- It holds a small camera, looking down, in front of a robot's dispensing head.
- Datum: the head's flat front face, on the camera's centreline, level with the camera's lower face.
- Camera: 29 × 29 × 42 mm, 70 g, axis 143 mm ahead of the datum. Its back, 128.5 mm ahead, has two M3 threads 20 mm apart, 26 mm up.
- Lens: 75 g and 35 across, from 12 mm below the datum downward; a 28 mm mount ring lies above it.
- Head: two M4 screws from behind, 20 mm apart, in upright slots that let the height be set by 26 mm. At the normal height they lie 2 mm below the datum.
- Width: 35 mm at most.
- The picture must settle quickly after each move; aim at 80 Hz or more.
- 60 a year.

The camera hangs far out, so stiffness decides the section. A level bar 30 × 8 mm, 128.5 mm long, runs to the camera's back and ends in an upright 10 mm thick.

For the bar, I = 30 × 8³ / 12 = 1,280 mm⁴. At the camera's axis that gives 3 × 69,000 × 1,280 / 143³ = 91 N/mm. With about 0.2 kg moving, it rings at roughly 107 Hz.

It is milled from solid 6061 and anodised. One piece has no joint at the corner that could slip and spoil the camera's calibration.

The bar's underside is 6 mm below the datum, so the lens, which starts at 12 mm, passes under it. The M4 threads go 10 mm into the bar's end, with 2 mm of metal above and below. The upright rises to the camera's top and has two 3.4 mm holes for its screws.

The model, in CadQuery:

```python
"""Camera arm. The origin is the middle of the robot's flange face; the brief's datum lies at (-32, -95, -36). Ahead is -y, up is +z."""

import math
import cadquery as cq

PITCH = {2.5: 0.45, 3: 0.5, 4: 0.7, 5: 0.8, 6: 1, 8: 1.25, 10: 1.5, 12: 1.75, 16: 2}
CLEAR = {2.5: 2.9, 3: 3.4, 4: 4.5, 5: 5.5, 6: 6.6, 8: 9, 10: 11, 12: 13.5}
HEAD_FRONT = -85
UPRIGHT = (106, 112, 10)
CAMERA_AT, CAMERA, CAMERA_LOW, CAMERA_ARM_Z, ARM_SCREWS = (-32, -238), (29, 29, 42), -36, -38, (-42, -22)


def slope(degrees):
    return math.tan(math.radians(degrees))


def tapped(m, depth, run_on=2):
    """A blind thread; the tap drill runs on for so many pitches."""
    core, end = (m - PITCH[m]) / 2, depth + run_on * PITCH[m]
    return (
        cq.Workplane("XY")
        .polyline([(0, 0), (m / 2, 0), (m / 2, -depth), (core, -depth), (core, -end), (0, -end - core * slope(20))])
        .close()
        .revolve(360, (0, 0, 0), (0, 1, 0))
    )


CAMERA_SCREWS = [(CAMERA_AT[0] + dx, CAMERA_LOW + 26) for dx in (-10, 10)]

x, back, front = (CAMERA_AT[0] - 15, CAMERA_AT[0] + 15), HEAD_FRONT - UPRIGHT[2], CAMERA_AT[1] + CAMERA[1] / 2
low, high, top = CAMERA_ARM_Z - 4, CAMERA_ARM_Z + 4, CAMERA_LOW + CAMERA[2]

arm = (
    cq.Workplane("YZ", origin=(x[0], 0, 0))
    .polyline([(back, low), (front, low), (front, top), (front + 10, top), (front + 10, high), (back, high)])
    .close()
    .extrude(x[1] - x[0])
)
for at in ARM_SCREWS:
    arm = arm.cut(tapped(4, 10).translate((at, back, CAMERA_ARM_Z)))

camera_holes = (
    cq.Workplane("XZ", origin=(0, front, 0))
    .pushPoints(CAMERA_SCREWS)
    .circle(CLEAR[3] / 2)
    .extrude(-10)
)
arm = arm.cut(camera_holes)

result = arm
```
